Two pumps, two flow meters and a terrain radar hang under a spraying drone's tank. One carrier should hold them all, so that they can be built up on the bench and fitted together. 300 a year.

Datum: the machine's centre, x right, y rearward.
- Tank floor above: M5 inserts at (±36, -70) and (±36, 0); their flanges hold the carrier 1.5 mm off. Ahead of y = -88 the floor rises, which leaves at least 6 mm between carrier and tank for the heads of the radar's screws.
- Pumps, 340 g each, hung by ears 7 mm thick with M3 holes at x = ±55 and ±111, y = -102 and -54.
- Flow meters, 28 g each, with the same ears: M3 holes at x = ±168, y = -41 and -7.
- Radar, 95 g, on two M3 posts at (±20, -102), screwed from above.
- The tank's outlet cap, 44 mm across, at (0, 50) stays free.
- 3 g landings, pump vibration, chemical drips. Hands and cables pass the edges.

All fixing points lie in one plane, so a flat sheet does the job. I laser-cut it from 3 mm 5052 aluminium, which stands up well to wet and chemicals, and anodise it black.

In a 3 g landing each pump pulls with 10 N. Half of that hangs on the outer ears. Where the sheet is narrowest, beside the pump's window, the moment is about 0.3 N m and the stress about 5 MPa. The stress is highest across the middle window: there the whole pump, the meter and the sheet's own side hang outboard of the tank screws, and 50 mm of sheet carries about 0.74 N m, which makes 10 MPa. That is a small part of what 5052 bears. Three windows can therefore go; they save about 77 g.

Pumps and meters screw up into M3 threads in the sheet, so no nuts are needed in the narrow gap under the tank. Six turns of thread are enough for these weights, but nothing in the sheet keeps the twelve screws from working loose as the pumps shake. They therefore go in with medium-strength thread-locker, of a grade that cures on stainless steel and aluminium. An ordinary key still undoes them, and they get fresh locker each time a pump or meter has been off. The tank and radar screws get clearance holes of 5.5 and 3.4 mm.

The outline is 354 mm wide at the meters and narrows to 240 mm ahead of them. It ends at y = 12, clear of the outlet cap. The outline and the windows have a 0.4 mm chamfer on both faces for hands and cables.

The part in FreeCAD (millimetres):

```python
"""Pump plate. Carries both pumps, their flow meters and the radar under the sump"""

import math

import FreeCAD as App
import Part
from FreeCAD import Vector

CLEAR = {3: 3.4, 4: 4.5, 5: 5.5, 6: 6.4}  # clearance holes
SUMP_NUTS = [(x, y) for x in (-36, 36) for y in (-70, 0)]
PUMP_X, PUMP_Y, PUMP_PLATE_T, BARB_Y = 83, -152, 3, 128
PUMP_SCREWS = [(x, y) for x in (-28, 28) for y in (50, 98)]
PUMP_PLATE_EDGE = 0.4  # both faces are chamfered, for hands and leads pass the edges
METER_X, METER_SCREW_Y = 168, 17
RADAR_POSTS = [(-20, -102), (20, -102)]


def rounded(points, radius):
    """A polygon with round corners."""
    corners = [Vector(x, y, 0) for x, y in points]
    arcs = []
    for i, corner in enumerate(corners):
        back = (corners[i - 1] - corner).normalize()
        ahead = (corners(i + 1) if False else corners[(i + 1) % len(corners)]) - corner
        ahead.normalize()
        half_angle = back.getAngle(ahead) / 2
        reach = radius / math.tan(half_angle)
        middle = (back + ahead).normalize() * (radius / math.sin(half_angle) - radius)
        arcs.append((corner + back * reach, corner + middle, corner + ahead * reach))
    edges = []
    for i, (start, middle, end) in enumerate(arcs):
        edges.append(Part.Arc(start, middle, end).toShape())
        edges.append(Part.LineSegment(end, arcs[(i + 1) % len(arcs)][0]).toShape())
    return Part.Face(Part.Wire(edges))


def rounded_rectangle(x, y, width, height, radius):
    """A rectangle with round corners, centred on x, y."""
    w, h = width / 2, height / 2
    return rounded([(x - w, y - h), (x + w, y - h), (x + w, y + h), (x - w, y + h)], radius)


def mirrored(half):
    """An outline that is symmetric about its upright axis, from its right half."""
    return half + [(-x, z) for x, z in half[::-1]]


def bores(places, diameter, depth):
    """Cutters for holes that go down from each place."""
    return [Part.makeCylinder(diameter / 2, depth, Vector(*p), Vector(0, 0, -1)) for p in places]


PUMPS = [(s * PUMP_X, PUMP_Y) for s in (1, -1)]
METERS = [(s * METER_X, PUMP_Y + BARB_Y) for s in (1, -1)]

PUMP_PLATE_TAPS = [(px + x, py + y) for px, py in PUMPS for x, y in PUMP_SCREWS] + [(mx, my + y) for mx, my in METERS for y in (-METER_SCREW_Y, METER_SCREW_Y)]  # M3 threads; the screws go in with medium-strength thread-locker, for the pumps shake


def pump_plate_outline():
    outline = rounded(mirrored([(120, -114), (120, -62), (METER_X + 9, -50), (METER_X + 9, 2), (60, 12)]), 6)
    windows = [rounded_rectangle(0, -36, 50, 76, 10)]
    windows += [rounded_rectangle(x, -52, 36, 84, 10) for x in (-PUMP_X, PUMP_X)]
    return outline.cut(windows).Faces[0]


PUMP_PLATE_HOLES = {CLEAR[3]: RADAR_POSTS, CLEAR[5]: SUMP_NUTS}

plate = pump_plate_outline().extrude(Vector(0, 0, PUMP_PLATE_T))
# the edges of the top and bottom faces, without the upright ones
face_edges = [e for e in plate.Edges if abs(e.CenterOfMass.z - PUMP_PLATE_T / 2) > 1]
plate = plate.makeChamfer(PUMP_PLATE_EDGE, face_edges)
for diameter, points in {3: PUMP_PLATE_TAPS, **PUMP_PLATE_HOLES}.items():
    plate = plate.cut(bores([(x, y, PUMP_PLATE_T) for x, y in points], diameter, PUMP_PLATE_T))

result = plate
Part.show(result)
```
